This is the driving end of a folding hand crank, which turns a racking spindle through a closed cubicle door.

- Spindle: hexagon socket 10.15 mm across flats, 13 mm deep. Its mouth lies 14 mm behind the breaker's face, in a recess of 19.5 mm.
- Door: its outside stands up to 60 mm ahead of the breaker's face. The crank's arm must turn clear in front of it.
- Arm: flat, 6 mm thick, 14 mm wide, with round ends, on a Ø4 mm pin. It folds from in line to 90°.
- Store: a hole of 16.3 mm. Behind it a cross shaft leaves 103 mm from the arm's pin rearward.
- Load: 150 N on a 64 mm throw, acting 30 mm ahead of the arm's pin.
- Volume: 2,000 a year.

The door decides the length. From the socket's mouth to the arm's pin it takes at least 14 + 60 + 7 = 81 mm; I give it 88 mm. With the 12 mm key that makes 100 mm behind the pin, which still fits the store.

The shank is 16 mm bright bar, with only its ends milled. The key is a hexagon of 9.9 mm, 1 mm shorter than the socket is deep, so the shoulder seats on the spindle's face.

The key carries the whole bending, because nothing else supports the crank. The hand bends it with 150 x (88 + 30) = 17.7 N·m; on a section modulus of about 100 mm³ that is 177 MPa. When it turns, only its corners bear, so I choose 42CrMo4, which resists rounding better than mild steel.

The fork's slot is 6.5 mm wide and 15 mm deep, with the pin halfway. The arm's 7 mm radius clears its floor by 0.5 mm, and cheeks of 4.75 mm remain.

CAD program (build123d, mm):

```python
"""Crank shank, drawn as it lies in its store: y runs rearward from the breaker's face, and the arm's pin is at y = 120."""

import math
from functools import cache
from build123d import *

ORIGIN = (0, 0)
CRANK_HINGES_Y = (56, 120)
CRANK_D = 16
CRANK_FORK = (6.5, 15)
CRANK_KEY = 10
CRANK_KEY_Y = (208, 220)


def outline(*corners):
    """A polygon of corners (u, v), or (u, v, radius) where they are rounded."""
    if sum(a[0] * b[1] - b[0] * a[1] for a, b in zip(corners, corners[1:] + corners[:1])) < 0:
        corners = corners[::-1]
    runs = []
    for before, corner, after in zip(corners[-1:] + corners[:-1], corners, corners[1:] + corners[:1]):
        tip, radius = Vector(corner[:2]), corner[2] if len(corner) > 2 else 0
        if radius:
            a, b = (Vector(before[:2]) - tip).normalized(), (Vector(after[:2]) - tip).normalized()
            half = math.acos(a.dot(b)) / 2
            leg = radius / math.tan(half)
            runs.append((tip + a * leg, tip + (a + b).normalized() * (radius / math.sin(half) - radius), tip + b * leg))
        else:
            runs.append((tip,))
    with BuildSketch(mode=Mode.PRIVATE) as sketch:
        with BuildLine():
            for run, following in zip(runs, runs[1:] + runs[:1]):
                if len(run) == 3:
                    ThreePointArc(*run)
                if (following[0] - run[-1]).length > 1e-6:
                    Line(run[-1], following[0])
        make_face()
    return sketch.sketch


def rect(u0, u1, v0, v1, radius=0):
    return outline((u0, v0, radius), (u1, v0, radius), (u1, v1, radius), (u0, v1, radius))


def repeated(shape, places):
    with BuildSketch(mode=Mode.PRIVATE) as sketch:
        with Locations(*places):
            add(shape)
    return sketch.sketch


def rects(width, height, places, radius=0):
    return repeated(rect(-width / 2, width / 2, -height / 2, height / 2, radius), places)


def discs(diameter, places=(ORIGIN,)):
    with BuildSketch(mode=Mode.PRIVATE) as sketch:
        with Locations(*places):
            Circle(diameter / 2)
    return sketch.sketch


def hexagons(flats, places=(ORIGIN,), turn=0):
    with BuildSketch(mode=Mode.PRIVATE) as sketch:
        with Locations(*places):
            RegularPolygon(flats / 2, 6, major_radius=False, rotation=turn)
    return sketch.sketch


def pad(axis, start, end, sketch, draft=0, mode=Mode.ADD):
    """Extrudes the sketch from start to end along the axis; with draft it narrows on the way."""
    plane, sign = {"x": (Plane.YZ, 1), "y": (Plane.XZ, -1), "z": (Plane.XY, 1)}[axis]
    faces = [face if face.normal_at().Z > 0 else -face for face in sketch.faces()]
    prism = extrude(faces, abs(end - start), taper=draft, mode=Mode.PRIVATE)
    if (end - start) * sign < 0:
        prism = prism.mirror(Plane.XY)
    add(prism.moved(plane.offset(start * sign).location), mode=mode)


def pocket(axis, start, end, sketch, draft=0):
    pad(axis, start, end, sketch, draft, Mode.SUBTRACT)


def bore(axis, start, end, diameter, places=(ORIGIN,), draft=0):
    pocket(axis, start, end, discs(diameter, places), draft)


def turn(axis, start, *steps, lead=0.4):
    """Revolves steps (diameter, end) about the axis from start on, with a chamfer at both ends."""
    profile, at = [], start
    for diameter, end in steps:
        profile += [(at, diameter / 2), (end, diameter / 2)]
        at = end
    if lead:
        first, last = profile[0][1], profile[-1][1]
        profile = [(start, first - lead), (start + lead, first), *profile[1:-1], (at - lead, last), (at, last - lead)]
    plane, about = {"x": (Plane.XY, Axis.X), "y": (Plane.YZ, Axis.Y), "z": (Plane.ZX, Axis.Z)}[axis]
    revolve(plane * outline((start, 0), *profile, (at, 0)), about)


def crank_fork(hinge):
    wide, deep = CRANK_FORK
    pocket("x", -wide / 2, wide / 2, rects(deep, CRANK_D + 1, [(hinge, 0)]))
    bore("x", -CRANK_D, CRANK_D, 4, [(hinge, 0)])


@cache
def make_crank_shank():
    with BuildPart() as piece:
        turn("y", CRANK_HINGES_Y[1] - CRANK_FORK[1] / 2, (CRANK_D, CRANK_KEY_Y[0]), lead=0.5)
        pad("y", *CRANK_KEY_Y, hexagons(CRANK_KEY - 0.1))
        crank_fork(CRANK_HINGES_Y[1])
    return piece.part


result = make_crank_shank()
```
